- Closes the front of a suction housing, holds a removable barrel, and seals the insect trap inside.
- Datum: barrel axis, y = 0 at the housing's front edge, barrel toward −y.
- Housing mouth: arch of 19 mm inner radius, with sides running straight down to a deck 20 mm below the axis. Ribs stop the part 2.5 mm behind the edge; toward the deck they slope back to 2.8 mm.
- Barrel: 37.8 mm socket. Beneath it a springy tongue, 10 mm wide, lies between two slits 1.3 mm wide and 10.5 mm long. Its window is 5.8 mm wide, from 2.9 to 6.6 mm ahead of the barrel's rear end, which sits at y −0.1. The barrel is 40 mm across and lies on the deck, where a pocket 1.2 mm deep lets the tongue spring down.
- Trap: seats at y −10. Behind that its body is 34.4 mm across, with a 1.5 mm O-ring on a 32.5 mm groove floor.
- The barrel comes off by hand at 10 to 20 N, and fits at one angle only.
- 10,000 a year.

One moulding does three jobs: lid, spigot and seal bore. PC-ABS holds its size and takes glue, so a 2.5 mm plate shaped to the arch is glued into the housing's mouth.

The neck is 10 mm long, which puts its end where the trap seats. It is 37.6 mm across at the root and tapers slightly, so the barrel slides on easily and ends with 0.1 mm of play a side.

The 34.8 mm bore squeezes the O-ring by about 0.3 mm, a fifth of its cord, and a bevel leads the ring in.

A barb 5 mm wide beneath the neck snaps into the tongue's window. Its front rises at 25° and its back falls at 40°, so it also lets go at a pull. I estimate 8 N on and 14 N off, still to be tested.

Two keys, 6 mm long, enter the tongue's slits. At any other angle the barrel stands 6 mm proud, which is easy to see.

CAD program (FreeCAD, mm):

```python
"""Barrel collar. Closes the housing's mouth; its neck takes the barrel, and a barb beneath holds it.
z = 0 on the deck, 20 below the barrel's axis; the housing's front edge is at y = -24."""

import math
import FreeCAD as App
import Part
from FreeCAD import Vector

DRAFT = 0.6  # degrees, on moulded walls
BARREL_R = 20
HOUSING_Y = (-24, 56)
HOUSING_WALL = 1
NECK_R, NECK_L, NECK_BORE_R, COLLAR_PLATE, NECK_LEAD_IN = 18.8, 10, 17.4, 2.5, 0.4
BARB_W, BARB_H, BARB_BACK, BARB_Y, KEY_W, KEY_L = 5, 0.85, 40, 4, 0.9, 6
TONGUE_W = 10
TONGUE_SLIT = 1.3


def lean(height, degrees=DRAFT):
    """How far a drafted wall leans over that height."""
    return height * math.tan(math.radians(degrees))


def polar(radius, degrees):
    return radius * math.cos(math.radians(degrees)), radius * math.sin(math.radians(degrees))


def outline(points):
    corners = [Vector(*p) for p in points]
    return Part.makePolygon(corners + corners[:1])


def turned(points):
    """A solid of revolution about the barrel's axis, from pairs of radius and y."""
    profile = Part.Face(outline([(r, y, BARREL_R) for r, y in points]))
    return profile.revolve(Vector(0, 0, BARREL_R), Vector(0, 1, 0), 360)


def block(x, y, root, tip, draft=DRAFT):
    """A drafted block along z between the pairs x and y, which hold at its tip."""
    rims = []
    for z, more in ((root, lean(abs(tip - root), draft)), (tip, 0)):
        x0, x1, y0, y1 = min(x) - more, max(x) + more, min(y) - more, max(y) + more
        rims.append(outline([(x0, y0, z), (x1, y0, z), (x1, y1, z), (x0, y1, z)]))
    return Part.makeLoft(rims, True, True)


def arch_section(y, less, below=0):
    r = BARREL_R - less
    x, z = polar(r, DRAFT)
    foot = x + lean(BARREL_R + z + below)
    left, right = Vector(-x, y, BARREL_R + z), Vector(x, y, BARREL_R + z)
    sides = Part.makePolygon([left, Vector(-foot, y, -below), Vector(foot, y, -below), right])
    arch = Part.Arc(right, Vector(0, y, BARREL_R + r), left).toShape()
    return Part.Wire(sides.Edges + [arch])


front = HOUSING_Y[0]
tip, back, end = NECK_R - lean(NECK_L, 0.8), front + COLLAR_PLATE, front - NECK_L
y, root, crest = front - BARB_Y, NECK_R - 0.25, NECK_R + BARB_H

# It leads in at 25 degrees, and its back slopes enough to let go at a pull
barb = turned([(root, y - 2.8), (crest, y - 0.4), (crest, y), (root, y + lean(crest - root, 90 - BARB_BACK))])
barb = barb.common(block((-BARB_W / 2, BARB_W / 2), (end, front), BARREL_R, 0))

plate = Part.makeLoft([arch_section(front, HOUSING_WALL + 0.12, -0.24),
                       arch_section(back, HOUSING_WALL + 0.08, -0.2)], True, True)
neck = turned([(0, front), (NECK_R, front), (tip, end + 0.3), (tip - 0.2, end), (0, end)])

# Two keys enter the slits beside the barrel's tongue: turned wrongly, the barrel stands 6 proud
keys = []
for side in (1, -1):
    x = side * (TONGUE_W + TONGUE_SLIT) / 2
    keys.append(Part.makeLoft(
        [outline([(x - half, at, low), (x + half, at, low), (x + half, at, 3), (x - half, at, 3)])
         for at, half, low in ((front, KEY_W / 2 + 0.05, 1), (front - KEY_L, KEY_W / 2 - 0.05, 1.1))], True, True))

bore = turned([(0, back), (NECK_BORE_R + lean(NECK_L + COLLAR_PLATE), back), (NECK_BORE_R, end + 2 * NECK_LEAD_IN),
               (NECK_BORE_R + NECK_LEAD_IN, end), (0, end)])
collar = plate.multiFuse([neck, barb] + keys).removeSplitter().cut(bore).removeSplitter()

result = collar
Part.show(result)
```
